The axle carries a music box's pinned cylinder, at about 4 rpm. Distances run along it from the barrel's axis. One end turns in a 1.2 mm hole in the barrel's wall, from 8.54 to 9.3 mm; the mainspring rubs just inside. The other end, at 37.71 mm, turns on a fixed pin 1.16 mm thick, which enters it by 1.45 mm. A pinion (9.7 to 11.6 mm) and a wheel (11.6 to 12.81 mm), both of 2.5 mm bore, turn with it. So do two plugs of 3 mm bore, which close a shell 21.6 mm long: one bore runs from 15.24 to 15.85 mm, the other from 36.75 to 37.36 mm, and the second plug must seat on the shell. The pinion's teeth push with 4 N. Pivots are oiled; 50,000 a year.

Everything is pushed on from an end, so the diameters step up toward the middle: 1.16, 2.53, 3.03 and 3.5 mm, then 3.03 mm again. The seats are 0.03 mm over their bores for a press fit, and the plugs' seats are knurled. A 0.3 mm chamfer leads the parts on at each end.

- The wheel stops against the 3.03 mm step at 12.81 mm, and the pinion against the wheel.
- The first plug stops at the 3.5 mm land. That land ends 0.1 mm short of the second plug, which can therefore seat on the shell.
- The pivot ends at 8.69 mm, 0.15 mm short of the wall's inner face, so the mainspring can't rub on it. Its shoulder stands 0.1 mm off the wall. Even with the whole 4 N at its tip, it bends under only 19 MPa.
- The far end has a 1.2 mm hole, 2 mm deep, for the fixed pin.

That load is light, so free-cutting steel 11SMnPb30 serves, turned from bar.

The model, in CadQuery:

```python
"""Axle."""

import cadquery as cq

BARREL_T = 0.76
BARREL_R = 9.3
END_PLAY = 0.15
TIGHT = 0.03
PINION_X, PINION_W, WHEEL_T, WHEEL_BORE = 9.7, 1.9, 1.21, 2.5
SHELL_X = 15.5
SHELL_L = 21.6
PLUG_T = 0.61
PLUG_SPIGOT = 0.35
PLUG_BORE = 3
AXLE_D = 3.5
AXLE_PIVOT = 1.2
AXLE_PLAY = 0.04
POINT_L = 1.5
LEAD_IN = 0.3
AXLE_END = SHELL_X + SHELL_L + PLUG_T
SHAKE = 0.1


def turned(start, *lands):
    """A shaft along Z from start; each land is (diameter, where it ends)."""
    shaft = cq.Workplane("XY")
    for d, end in lands:
        shaft = shaft.union(cq.Workplane("XY", origin=(0, 0, start)).circle(d / 2).extrude(end - start))
        start = end
    return shaft


AXLE_START = BARREL_R - BARREL_T + END_PLAY
AXLE_LANDS = [(AXLE_PIVOT - AXLE_PLAY, BARREL_R + SHAKE), (WHEEL_BORE + TIGHT, PINION_X + PINION_W + WHEEL_T), (PLUG_BORE + TIGHT, SHELL_X + PLUG_SPIGOT),
              (AXLE_D, SHELL_X + SHELL_L - PLUG_SPIGOT - SHAKE), (PLUG_BORE + TIGHT, AXLE_END)]

axle = turned(AXLE_START, *AXLE_LANDS)
rims = sorted(axle.edges("%CIRCLE").filter(lambda edge: edge.radius() > 1).vals(), key=lambda edge: edge.Center().z)
axle = axle.newObject([rims[0], rims[-1]]).chamfer(LEAD_IN)
axle = axle.faces(">Z").workplane(origin=(0, 0, AXLE_END)).hole(AXLE_PIVOT, POINT_L + 0.5)

result = axle
```
